- Base and reference for stage and optics, at mid height in a plate reader.
- Datum: x from the case's middle, y back from the front wall's outer face.
- Walls: inner faces at y = 1.5 and 368, M3 screws at x = -70 and 80. A hood's sides screw to the edges at x = -102 and 95, with M3 at y = 30, 200 and 335.
- Supports, M4: (-86, 75), (70, 15), (-86, 352), (84, 352).
- Rail: 12 wide, at x = 50, M3 every 50 from y = 24 to 324.
- Belt: NEMA 17 motor below at (24, 345); M5 idler at (24, 17), to be tensioned.
- Reading head: pins at (-97, 126) and (-97, 152), M3 at (-83, 116) and (2, 116). Fibre ends, 7 mm thick, pass at y = 116: eight at 9 mm pitch from x = -71.9, one at -97.
- Heated tray: M3 at x = -83.4 and 2.6, y = 12 and 252; 8 mm drain at (-40.4, 13.5); leads pass down at (-40.4, 150).
- Carriage: end stops, M3, at (60, 10) and (60, 338). Home sensor at (76.5, 321.5), two M3 19 mm apart, its plug reaching down through the plate; a flag screw on the stage trips it.
- Stage's ribbon cable: comes up at (83, 245); clamp with M2 at (78, 208) and (90, 208).
- Load: 50 N on the carrier, 191 mm ahead of the rail's carriage and 87.5 mm to its left: 9.6 N m forward and 4.4 N m sideways.
- Everything else weighs about 9.2 kg; limit 12.
- 600 a year.

Rail and reading head must keep their places to each other, so both sit on one flat plate. It is 197 x 366.5 mm and fills the space between the walls, which it ties together.

Weight decides the material. At 6 mm thick it comes to about 1.1 kg in aluminium; steel would make 3.3 kg and bring the instrument to 12.5. The thickness also lets M3 screws enter the edges, with 1.5 mm of metal above and below the thread.

The outline and large openings are laser-cut. The small holes are drilled in a jig and the four for dowels reamed, as a drill cuts too wide for a press fit; then the plate is anodised black. Four holes of 2.98 mm take pressed 3 mm dowels: the rail is pushed against two, and the reading head slips over the others.

The eight fibre ends share one slot, 71 x 8 mm, as separate 8 mm holes at 9 mm pitch would leave webs of 1 mm. The ninth has a notch in the left edge.

The idler's hole is a 10 mm slot, along which it slides to tighten the belt. Beside the motor's hole, a slot lets a key reach the pulley's set screw.

The model, in build123d:

```python
"""Deck."""

from build123d import *

X, Y, Z = Vector(1, 0, 0), Vector(0, 1, 0), Vector(0, 0, 1)
CUT, BASE = Mode.SUBTRACT, (Align.CENTER, Align.CENTER, Align.MIN)
M3_FREE = 3.4
M4_FREE = 4.5
M3_DEPTH = 8
DOWEL_D = 3
DOWEL_TIGHT = 2.98


def grid(xs, ys, zs):
    return [Vector(x, y, z) for x in xs for y in ys for z in zs]


def pair(middle, span):
    return middle - span / 2, middle + span / 2


DEPTH = 370
SHEET = 1.5
FOOT_H = 10
FLOOR = FOOT_H + SHEET
BACK = DEPTH - 0.5
NEST_X = -37.5
NEST_FRONT = -121.3
NEST_W = 86.2
UNDER_Z = 143.5
LEDGE_Z = 146.5
PLATE_W = 85.48
PLATE_L = 127.76
PLATE = Vector(NEST_X + (PLATE_W - NEST_W) / 2, NEST_FRONT + PLATE_L / 2, LEDGE_Z)
OUT = -32
IN = 244
SHIFT = (-6, 1)
DECK_X, DECK_Y, DECK_T, DECK, BRACKET_T = (-102, 95), (SHEET, BACK - SHEET), 6, 109.5, 4
UNDER_DECK = DECK - DECK_T
PILLARS = [Vector(x, y, FLOOR) for x, y in ((-86, 75), (70, 15), (-86, 352), (84, 352))]
WALL_SCREWS = grid((-70, 80), DECK_Y, [DECK - DECK_T / 2])
GUIDE_H = 13
BLOCK_L = 45
BLOCK_W = 27
RAIL_W = 12
RAIL_X = 50
BLOCK_Y = 68
SADDLE = DECK + GUIDE_H
RAIL = Vector(RAIL_X, BLOCK_Y + (OUT + IN) / 2, DECK)
CROSS_RAIL = Vector(RAIL_X + sum(SHIFT) / 2, BLOCK_Y, SADDLE + BRACKET_T)
RAIL_SCREWS = [RAIL + Y * 50 * k for k in range(-3, 4)]
SPACER_D = 7
LONG_SPACER = 20
STOPS = grid([RAIL_X + 10], pair(RAIL.Y, IN - OUT + BLOCK_L + SPACER_D), [DECK])
BELT_X = 24
IDLER_Y = 17
MOTOR_Y = 345
MOTOR_SCREWS = grid(pair(BELT_X, 31), pair(MOTOR_Y, 31), [DECK])
SHIFTER = Vector(47, 99, 153)
FLAG, SENSOR_SPAN = Vector(76.5, 78, SADDLE + BRACKET_T), 19
HOME = Vector(FLAG.X, FLAG.Y + IN - 0.5, DECK)  # the flag screw breaks the beam 2 before the stop
LANE_X = 84
RIBBON_SLOT = (83, 245)
RIBBON_SPAN = 12
RIBBON_CLAMPS = Vector(LANE_X, 208, DECK), Vector(LANE_X, 71.5, SHIFTER.Z - 2)
RIBBON_SCREWS = [p + X * x for p in RIBBON_CLAMPS for x in pair(0, RIBBON_SPAN)]
READ_X = PLATE.X + sum(SHIFT) / 2
READ_Y = 116
LOWER_BAR_H = 19
POST_H = 43
CHANNELS = [-97] + [READ_X + 9 * (k - 3.5) for k in range(8)]
POST_Z = DECK + LOWER_BAR_H
UPPER_Z = DECK + LOWER_BAR_H + POST_H
BAR_SCREWS = grid((-83, 2), [READ_Y], [DECK])
FORK_PINS, FORK_SCREWS = (grid(CHANNELS[:1], pair(READ_Y + 23, span), [DECK]) for span in (26, 12))
HEATER_Y = 132
HEATER_L = 252
TRAY_W = 98
TRAY_T = 6
BASIN_DEPTH = 3
BASIN_Z = DECK + LONG_SPACER + TRAY_T - BASIN_DEPTH
LEADS_Y = READ_Y + 34
LEADS_SLOT = (22, 9)
TRAY_SCREWS = grid(pair(READ_X, TRAY_W - 12), pair(HEATER_Y, HEATER_L - 12), [BASIN_Z])
DRAIN = Vector(READ_X, 13.5, FOOT_H - 4)
DRAIN_D = 8
HOOD_SCREWS = grid(DECK_X, (30, 200, 335), [DECK - DECK_T / 2])


def rectangle(xs, ys, r=0, mode=Mode.ADD):
    """Adds a rectangle between two x and two y to the open sketch."""
    with Locations((sum(xs) / 2, sum(ys) / 2)):
        size = abs(xs[1] - xs[0]), abs(ys[1] - ys[0])
        RectangleRounded(*size, r, mode=mode) if r else Rectangle(*size, mode=mode)


def posts(points, way, d, length, mode=Mode.ADD):
    with Locations(*[Plane(p, z_dir=way) for p in points]):
        Cylinder(d / 2, length, align=BASE, mode=mode)


def holes(points, way, d, depth):
    posts(points, way, d, depth, CUT)


def level(points, z):
    return [Vector(p.X, p.Y, z) for p in points]


CARRIER_PINS = grid((-49, -14), [24], [UNDER_Z])
DOWELS = {  # the piece that they are pressed into, and their middles
    "Deck-1": grid([RAIL_X - (RAIL_W + DOWEL_D) / 2], pair(RAIL.Y, 280), [DECK - 1.5]) + FORK_PINS,
    "Saddle-1": grid([RAIL_X - (BLOCK_W + DOWEL_D) / 2], pair(BLOCK_Y, 22), [SADDLE])
                + grid(pair(CROSS_RAIL.X, 41), [BLOCK_Y - (RAIL_W + DOWEL_D) / 2], [CROSS_RAIL.Z - 1.5]),
    "Carrier arm-1": grid(pair(RAIL_X, 24), [BLOCK_Y - (BLOCK_W + DOWEL_D) / 2], [UNDER_Z - BRACKET_T]) + CARRIER_PINS,
    "Fork post-1": level(FORK_PINS, POST_Z) + level(FORK_PINS, UPPER_Z),
}
DECK_HOLES = [(RAIL_SCREWS + STOPS + TRAY_SCREWS + BAR_SCREWS + [HOME + X * x for x in pair(0, SENSOR_SPAN)], 3), (RIBBON_SCREWS[:2], 2),
              (PILLARS, M4_FREE), (MOTOR_SCREWS, M3_FREE), (DOWELS["Deck-1"], DOWEL_TIGHT)]

with BuildPart() as deck:
    with BuildSketch(Plane.XY.offset(UNDER_DECK)):
        rectangle(DECK_X, DECK_Y, 3)
        with Locations((BELT_X, MOTOR_Y)):
            Circle(11.2, mode=CUT)
        rectangle((BELT_X, BELT_X + 23), pair(MOTOR_Y, 6), 2, CUT)  # a key reaches the pulley's set screw here
        rectangle((CHANNELS[1] - 4, CHANNELS[-1] + 4), pair(READ_Y, 8), 3.5, CUT)
        rectangle((DECK_X[0] - 5, CHANNELS[0] + 4), pair(READ_Y, 8), 3.5, CUT)
        rectangle(pair(READ_X, LEADS_SLOT[0]), pair(LEADS_Y, LEADS_SLOT[1]), 2, CUT)
        rectangle(pair(HOME.X, 11), pair(HOME.Y, 9), 2, CUT)
        rectangle(pair(RIBBON_SLOT[0], 14), pair(RIBBON_SLOT[1], 24), 3, CUT)
        with Locations((DRAIN.X, DRAIN.Y)):
            Circle(DRAIN_D / 2 + 0.5, mode=CUT)
        with Locations((BELT_X, IDLER_Y)):  # the idler slides here to tension the belt
            SlotOverall(10, 5.2, rotation=90, mode=CUT)
    extrude(amount=DECK_T)
    for points, d in DECK_HOLES:
        holes(level(points, DECK), -Z, d, DECK_T)
    for p in HOOD_SCREWS:
        holes([p], X * -p.X, 3, M3_DEPTH)
    for p in WALL_SCREWS:
        holes([p], Y * (DEPTH / 2 - p.Y), 3, M3_DEPTH)

result = deck.part
```
